At a walking robot's ankle, this part joins shank and foot so that the foot can pitch from -50 to 20 degrees and roll 25 degrees each way. From the centre of the upper axis, which runs sideways, the lower axis runs fore and aft 12 mm below. Each axis is an 8 mm hardened pin that must neither turn in this part nor walk out; a groove round its middle, 2.6 mm wide and 6.2 mm in diameter at its floor, takes the point of a set screw. The shank's fork has its inner faces 10.1 mm to each side, the foot's lugs theirs 12.1 mm to front and back, and a thrust washer of 15 x 1 mm goes in each of the four gaps. The fork closes 32 mm above the upper axis, and the foot's plate lies 13 mm below the lower one. The joint carries 1.35 kN, more in landings. 400 a year.

With the axes 12 mm apart, two 8 mm pins leave only 4 mm of metal between their holes, and landings hammer on it. That calls for quenched and tempered 42CrMo4, milled from bar and blackened. The body is 19 mm wide and 23 mm long. Each washer sits 0.5 mm deep in a recess, which leaves 0.1 mm of play to fork and lugs. Both ends are rounded to 8.5 mm about their axes, so the part clears the foot's plate at any roll angle.

The pin holes are reamed to 8.02 mm, so the pins slide in by hand. An M4 set screw locks each one. The upper screw would start on a slope, so a 6 mm flat is milled there first to keep the drill from wandering. The lower screw would start on a slope too, of 13 degrees, so it has the same 6 mm flat, 8.1 mm from the lower axis.

CAD program (OpenSCAD, mm):

```openscad
// Ankle cross. Its pins slide in and are locked by dog-point set screws, with thread locker; its recesses hold the thrust washers.

$fn = 96;

ANKLE_DROP = 12;
PRESS = 0.04;
SLIP = 0.02;
CROSS_W = 19;
CROSS_L = 23;
CROSS_R = 8.5;
ANKLE_PIN = 8;
THRUST = [8.1, 15, 1];
THRUST_IN = 0.5;
PIN_GROOVE = [6.2, 2.6];
PIN_SCREW = [4, 5];
SPOT_FACE = 6;  // the flats on the cross's slopes, from which the pins' set screws are drilled
eps = 0.01;

// The outline across the pitch pin, in (y, z).
module pitch_profile() {
    hull() {
        circle(r = CROSS_R);
        translate([-CROSS_L / 2, -ANKLE_DROP - CROSS_R])
            square([CROSS_L, ANKLE_DROP + CROSS_R - 3.5]);
    }
}

// The outline across the roll pin, in (x, z).
module roll_profile() {
    hull() {
        translate([0, -ANKLE_DROP]) circle(r = CROSS_R);
        translate([-CROSS_W / 2, -CROSS_R])
            square([CROSS_W, 2 * CROSS_R + 1]);
    }
}

// A pin's hole along z, with a thrust washer's recess at each end.
module pin_bore(length) {
    cylinder(d = ANKLE_PIN + SLIP, h = length + 2 * eps, center = true);
    for (end = [0, 1])
        mirror([0, 0, end])
            translate([0, 0, length / 2 - THRUST_IN])
                cylinder(d = THRUST[1] - PRESS, h = THRUST_IN + eps);
}

// A set screw's hole and spot face, outward along z from where its point meets the groove's floor.
module pin_screw() {
    translate([0, 0, PIN_GROOVE[0] / 2]) {
        translate([0, 0, PIN_SCREW[1]])
            cylinder(d = SPOT_FACE, h = CROSS_R);
        cylinder(d = PIN_SCREW[0], h = CROSS_R);
    }
}

difference() {
    intersection() {
        rotate([90, 0, 90])
            linear_extrude(CROSS_W, center = true) pitch_profile();
        rotate([90, 0, 0])
            linear_extrude(2 * CROSS_L, center = true) roll_profile();
    }

    // pitch pin
    rotate([0, 90, 0]) pin_bore(CROSS_W);
    rotate([90, 0, 0]) pin_screw();

    // roll pin
    translate([0, 0, -ANKLE_DROP]) {
        rotate([90, 0, 0]) pin_bore(CROSS_L);
        rotate([0, 90, 0]) pin_screw();
    }
}
```
